- Where a wire harness leaves a robot joint's hollow shaft, this piece makes it turn with the output flange, so that all twist stays inside the shaft.
- Datum: the shaft's axis on the flange's flat face. The shaft's bore is 17 mm.
- The flange has two M3 threads, 14 mm either side of the axis. Button heads are 5.7 mm across.
- The harness is gripped by a bought snap-in strain relief. It fits a 16 mm hole with two flats 14 mm apart, in 1.5 mm sheet. Its head is 19 mm across, and its shank reaches 6 mm past the sheet into the shaft.
- Load: the wires' twist and a fitter's tug.
- Needed: 600 a year, with no edge that could cut a wire.

The strain relief sets the thickness at 1.5 mm and the shape of the hole. The rest is a strap to two screws.

It is a strip 7 mm wide and 35 long with round ends, swelling to a 24 mm disc in the middle. The disc leaves 4 mm of metal round the hole. The flats lie toward the screws. They keep the strain relief from turning, and leave 5.3 mm of sheet between hole and screw hole.

With the screws 28 mm apart, 1.6 mm remains between their heads and the strain relief's, so everything can be fitted from one side.

The load is small, so 5052 aluminium sheet will do. It is laser cut flat, and then tumbled to take the burr off the edges beside the wires.

The model, in CadQuery:

```python
"""Harness anchor 16. It lies on an output flange, and turns the harness with it.."""

import cadquery as cq

CLEAR = {2.5: 2.9, 3: 3.4, 4: 4.5, 5: 5.5, 6: 6.6, 8: 9.0}
PLATE_THICK = 1.5
RELIEF_FLATS = {16: 14, 11: 10}
ANCHOR_SPAN = 28
BRIDGE_WIDTH = 7


def two_flats(diameter, across, thick):
    flats = cq.Workplane("XY").rect(across, diameter + 2).extrude(thick)
    return cq.Workplane("XY").circle(diameter / 2).extrude(thick).intersect(flats)


def relief_hole(hole):
    """Its two flats keep a strain relief from turning."""
    return two_flats(hole, RELIEF_FLATS[hole], PLATE_THICK)


hole = 16

strap = (
    cq.Workplane("XY")
    .slot2D(ANCHOR_SPAN + BRIDGE_WIDTH, BRIDGE_WIDTH)
    .extrude(PLATE_THICK)
    .union(cq.Workplane("XY").circle(hole / 2 + 4).extrude(PLATE_THICK))
    .cut(relief_hole(hole))
)

bolts = (
    cq.Workplane("XY")
    .polarArray(ANCHOR_SPAN / 2, 0, 360, 2)
    .circle(CLEAR[3] / 2)
    .extrude(PLATE_THICK)
)

result = strap.cut(bolts)
```
